- Lid for a small buffer reservoir: slows evaporation, yet lets four fixed needle electrodes in and out at every run.
- Datum: centre of the reservoir's rim.
- Reservoir mouth: 16.0 x 70.0 mm inside, 18.8 x 72.8 outside, walls narrowing downward by 1° a side.
- Electrodes: 0.9 mm diameter, in a line along the length at ±4.5 and ±13.5 mm. A glass capillary, 0.36 mm in diameter, stands 0.5 mm out of each one's end. Allow 1.5 mm of position error.
- A flat stripper plate rests on top with up to 13 N and holds the lid down while the electrodes withdraw.
- The next reservoir stands 21 mm away, centre to centre.
- Contents: water and salt buffer. Users pull the lid off by hand to refill.
- 2000 a year.

The lid must grip, seal and be pierced thousands of times, which calls for a soft rubber that doesn't shed into buffer. Silicone does this, pressed in a mould as one piece. The slits are cut with a thin blade afterwards: moulded 0.1 mm wide, as the model draws them, they would stay open.

A hollow plug 3 mm deep and 16.6 mm wide enters the 16.0 mm mouth, so it is squeezed by about 0.3 mm a side. Its wall is 1.7 mm and open in the middle, so it yields when a user pulls it. The 2 mm top is 19 x 73 mm: it covers the rim and leaves 2 mm to the next lid. It also gives the stripper plate a flat face.

At each electrode a funnel narrows from 4.2 to 0.6 mm and catches a needle that is up to 1.6 mm off centre. It ends in a membrane 0.5 mm thick with a 1.5 mm slit. The slit opens for the needle, wipes it on the way out and closes behind it. A plain hole would stay open and let buffer evaporate.

A funnel that stops at 3 mm, within the lid's top, doesn't bring every needle to the slit. The glass tip meets the membrane while the steel is still 0.5 mm above it, where such a funnel is 3.4 mm wide. The tip can thus come down up to 1.25 mm to one side, where it presses on whole rubber and can tear it or break. This funnel therefore runs on at the same slope until it is 0.6 mm wide. That makes it 4.5 mm deep, in a spout with 1 mm walls inside the hollow plug, and its membrane ends level with the plug. The funnel is 1.0 mm wide where it holds the steel, so the tip lands at most 0.05 mm off, less than its own radius of 0.18 mm, and always meets the slit. The slit's two lips measure 3.0 mm together, enough to go round the steel's 2.8 mm, and leave 0.55 mm of whole rubber at each end.

The model, in build123d:

```python
"""Reservoir septum."""

from math import dist
from build123d import *

X, Y, Z = Vector(1, 0, 0), Vector(0, 1, 0), Vector(0, 0, 1)
CUT = Mode.SUBTRACT
HERE = [Location()]


def span(size, middle=0):
    return middle - size / 2, middle + size / 2


WELL_PITCH = 9
RESERVOIR = (18, 72, 23.5)
SLIT = 0.1
TIPS = [Pos(0, WELL_PITCH * (1.5 - k)) for k in range(4)]


def outline(points, grow=0):
    """A closed sketch; a third number rounds that corner."""
    with BuildSketch() as sketch:
        Polygon(*[p[:2] for p in points], align=None)
        for radius in {r for p in points for r in p[2:] if r}:
            fillet([v for v in sketch.vertices() for p in points if p[2:] == (radius,) and dist(p[:2], (v.X, v.Y)) < 1e-4], radius)
        if grow:
            offset(amount=grow, kind=Kind.INTERSECTION)
    return sketch.face()


def rect(us, vs, radius=0):
    (u0, u1), (v0, v1) = sorted(us), sorted(vs)
    return [(u0, v0, radius), (u1, v0, radius), (u1, v1, radius), (u0, v1, radius)]


def prism(axis, points, start, end, mode=Mode.ADD, taper=0, grow=0, radii=(0, 0)):
    """Extrudes an outline along x (y, z), y (x, z) or z (x, y); it narrows by the taper on the way, and the radii round its start and its end."""
    plane, way = {"x": (Plane.YZ, X), "y": (Plane.XZ, Y), "z": (Plane.XY, Z)}[axis]
    way, face = way * (1 if end > start else -1), Pos(way * start) * (plane * outline(points, grow))
    body = Solid.extrude(face, way * abs(end - start))
    if taper:
        body = body.draft(body.faces().sort_by(Axis((0, 0, 0), way))[1:-1], Plane(face.center(), z_dir=way), taper)
    for k, radius in zip((0, -1), radii):
        if radius:
            body = body.fillet(radius, body.faces().sort_by(Axis((0, 0, 0), way))[k].edges())
    add(body, mode=mode)


def turned(*profile, places=HERE, mode=Mode.ADD):
    """Revolves a closed profile of (diameter, z)."""
    body = Solid.revolve(Plane.XZ * outline([(d / 2, *rest) for d, *rest in profile]), 360, Axis.Z)
    add([at * body for at in places], mode=mode)


def funnels(places, top):  # each leads an electrode down a spout to a slit membrane, which wipes it and shuts behind it
    turned((0, -3), (2.6, -3), (2.6, -2.5), (4.6, 0), (0, 0), places=places)
    turned((0, -2.5), (0.6, -2.5), (4.2, top), (0, top), places=places, mode=CUT)  # narrow enough to bring the glass tip onto the slit
    with Locations(*places):
        Box(1.5, SLIT, 7, mode=CUT)


shape = rect(span(RESERVOIR[0]), span(RESERVOIR[1]), 3)
with BuildPart() as p:
    prism("z", shape, 0, -3, grow=-0.7)
    prism("z", shape, 0, -3, CUT, grow=-2.4)
    prism("z", shape, 0, 2, grow=0.5)
    funnels(TIPS, 2)

result = p.part
```
